A steel tube, 18 mm outside and 200 mm long, stands upright on a robot's turning axis and guides the cables. It must stand still while the column above turns round it. Please design what holds its lower end.

Take the tube's axis as the origin. The holder is carried by a vertical plate whose face lies at y = 46. That plate has two clearance holes for M4 screws from behind, at x = 12 and x = 28, both at one height. The tube is set in height and angle at assembly and then has to be locked, with a tool coming from the +x side. It must also come out again without damage.

The load is small: the tube, a plastic hub on its top, and the drag of cables that flex as the column turns through 340°. We build 300 robots a year with one each.

The tube has to slide, turn and then lock without a mark, which calls for a slit clamp. I make arm and clamp as one piece, milled from 12 mm thick 6061-T6. Eye, slit and foot are cut in one set-up.

The eye is bored to 18.1 mm, so the tube slips in with 0.1 mm of play. It is 26 mm wide, which leaves about 4 mm of wall at each side, thin enough to close. A 4 mm slit opens away from the plate. An M4 screw crosses it 14 mm from the axis, through a clearance hole on the +x side and into a thread on the other.

The plate's holes lie to one side of the axis, so the arm bends over to a foot from x = 6 to x = 34. Two M4 threads, 10 mm deep, go into its end face. The arm's bends are rounded to 10 mm, which suits an ordinary end mill.

The model, in build123d:

```python
"""Tube holder. An arm on the carriage plate, whose slit eye clamps the loom's tube on the turn axis."""

from build123d import *

UP = (0, 0, 1)
DOWN = (0, 0, -1)
FRONT = (0, -1, 0)
LEFT = (-1, 0, 0)
RIGHT = (1, 0, 0)
STANDING = (Align.CENTER, Align.CENTER, Align.MIN)
PITCH = {2.5: 0.45, 3: 0.5, 4: 0.7, 5: 0.8, 6: 1}
CLEAR = {2.5: 2.9, 3: 3.4, 4: 4.5, 5: 5.5, 6: 6.6}
EDGE = 0.5
SEAT_Y = 86
BLOCK_H = 28
CARRIAGE_T = 12
CARRIAGE_BACK = SEAT_Y - BLOCK_H
CARRIAGE_FRONT = CARRIAGE_BACK - CARRIAGE_T
LOOM_TUBE_D = 18
LOOM_TUBE_Z = 108
LOOM_TUBE_PLAY = 0.1
HOLDER_T, HOLDER_W, HOLDER_END, HOLDER_SLIT, HOLDER_FOOT, HOLDER_KNEE, HOLDER_PINCH = 12, 26, 20, 4, (6, 34), 32, 14
HOLDER_SCREWS = [(x, LOOM_TUBE_Z + HOLDER_T / 2) for x in (12, 28)]


def drill(d, depth, mouths, way=DOWN):
    with Locations(*[Plane(mouth, z_dir=way) for mouth in mouths]):
        Cylinder(d / 2, depth, align=STANDING, mode=Mode.SUBTRACT)


def tap(m, depth, mouths, way=DOWN):
    """A blind thread, with its core hole three pitches deeper."""
    drill(m, depth, mouths, way)
    drill(m - PITCH[m], depth + 3 * PITCH[m], mouths, way)


def bore(d, depth, mouths, way=DOWN):
    """A reamed or bored hole, with its lead-in."""
    drill(d, depth, mouths, way)
    with Locations(*[Plane(mouth, z_dir=way) for mouth in mouths]):
        Cone(d / 2 + EDGE, d / 2, EDGE, align=STANDING, mode=Mode.SUBTRACT)


def block(x, y, z, mode=Mode.ADD):
    """A box from and to, along each axis."""
    with Locations((sum(x) / 2, sum(y) / 2, sum(z) / 2)):
        Box(abs(x[1] - x[0]), abs(y[1] - y[0]), abs(z[1] - z[0]), mode=mode)


def layer(sketch, z0, z1, mode=Mode.ADD):
    extrude(Pos(0, 0, z0) * sketch, amount=z1 - z0, dir=UP, mode=mode)


def outline(*points):
    """A polygon of corners (x, y) or (x, y, radius)."""
    with BuildSketch() as sketch:
        with BuildLine():
            Polyline(*[p[:2] for p in points], close=True)
        make_face()
        for x, y, radius in [p for p in points if len(p) == 3]:
            fillet(sketch.vertices().sort_by_distance((x, y, 0))[0], radius)
    return sketch.sketch


side, (near, far), middle = HOLDER_W / 2, HOLDER_FOOT, HOLDER_T / 2
with BuildPart() as part:
    layer(outline((-side, -HOLDER_END, 1), (side, -HOLDER_END, 1), (side, 0, 10), (far, HOLDER_KNEE, 10), (far, CARRIAGE_FRONT), (near, CARRIAGE_FRONT),
                  (near, HOLDER_KNEE, 10), (-side, side / 2, 10)), 0, HOLDER_T)
    bore(LOOM_TUBE_D + LOOM_TUBE_PLAY, HOLDER_T, [(0, 0, HOLDER_T)])
    block((-HOLDER_SLIT / 2, HOLDER_SLIT / 2), (-HOLDER_END, 0), (0, HOLDER_T), Mode.SUBTRACT)
    drill(CLEAR[4], side, [(0, -HOLDER_PINCH, middle)], RIGHT)
    drill(4, side, [(0, -HOLDER_PINCH, middle)], LEFT)
    tap(4, 10, [(x, CARRIAGE_FRONT, middle) for x, _ in HOLDER_SCREWS], FRONT)

result = part.part
```
